One piece of metal must grip an unstripped copper wire, cut through its insulation and carry the signal into a circuit board. Heights are in mm above the seat it rests on in its plastic block.
- Wire: solid copper, 0.40 to 0.64, pushed down from above and stopped by a floor at 9.6.
- Groove: set at 45 degrees to the wire; 4.1 x 0.7 at the top, tapering to 3.9 x 0.46 at the seat. The block's top is at 12.6. The contact must stay in the groove until soldered.
- Below the seat: 1.2 of plastic with a 1.0 hole, then a 1.6 board with a 1.05 hole.
- The joint must stay tight for years in indoor air, at 1.5 A.
- 9.6 million a year.

With 9.6 million a year and no stripping, I choose a flat stamped fork of 0.4 mm phosphor bronze, tinned for soldering and for a tight joint with copper.

The gap is 0.33 mm, less than the thinnest wire, and 0.83 of the strip's thickness, which a die punch can stand. Since the fork is aslant, two opposite corners of the gap cut the insulation. A 1.6 mm mouth leads the wire in, and the parallel gap runs from 8.9 to 11.1 mm, round the wire on its floor.

Below it, a long eye frees two beams that taper from about 1.6 to 1.0 mm, so that they bend along their length. I estimate 6 to 13 N of grip over the range. The thickest wire takes them to about their elastic limit, which is to be tested.

Barbs 4.0 mm across hold in the groove. The tail stands 1.3 mm out of the board.

CAD program (CadQuery, mm):

```python
"""IDC contact."""

import cadquery as cq

BARB = 0.1
TAIL_OUT = 1.3
POINT_L = 0.45
BOARD_T = 1.6
BLOCK_FLOOR = 1.2
FORK_T, FORK_W, FORK_TIP_W = 0.4, 3.8, 3
FORK_H, FORK_BASE, GAP_W, GAP_Z, MOUTH_W, MOUTH_H = 12.1, 1.4, 0.33, 8.9, 1.6, 1
EYE_R, EYE_ROOT, EYE_W, EYE_Z = 0.25, 0.55, 1.3, 8  # the relief that lets the beams spring
TAIL_W, TAIL_L = 0.7, BLOCK_FLOOR + BOARD_T + TAIL_OUT
FORK_SIDE = [(TAIL_W / 2 - BARB, -TAIL_L), (TAIL_W / 2, POINT_L - TAIL_L), (TAIL_W / 2, 0),
             (FORK_W / 2, 0), (FORK_W / 2 + BARB, FORK_BASE - BARB), (FORK_W / 2, FORK_BASE), (FORK_TIP_W / 2, FORK_H)]
FORK_GAP = [(MOUTH_W / 2, FORK_H), (GAP_W / 2, FORK_H - MOUTH_H), (GAP_W / 2, EYE_Z)]
FORK_EYE = [(GAP_W / 2, GAP_Z), (EYE_W / 2, EYE_Z), (EYE_ROOT / 2, FORK_BASE)]


def both_sides(half):
    """An outline from its right half."""
    return half + [(-x, *rest) for x, *rest in reversed(half)]


eye = (
    cq.Workplane("XZ")
    .polyline(both_sides(FORK_EYE)).close()
    .extrude(FORK_T / 2, both=True)
    .edges("|Y and <Z").fillet(EYE_R)
)
fork = (
    cq.Workplane("XZ")
    .polyline(both_sides(FORK_SIDE + FORK_GAP)).close()
    .extrude(FORK_T / 2, both=True)
    .cut(eye)
)

result = fork
```
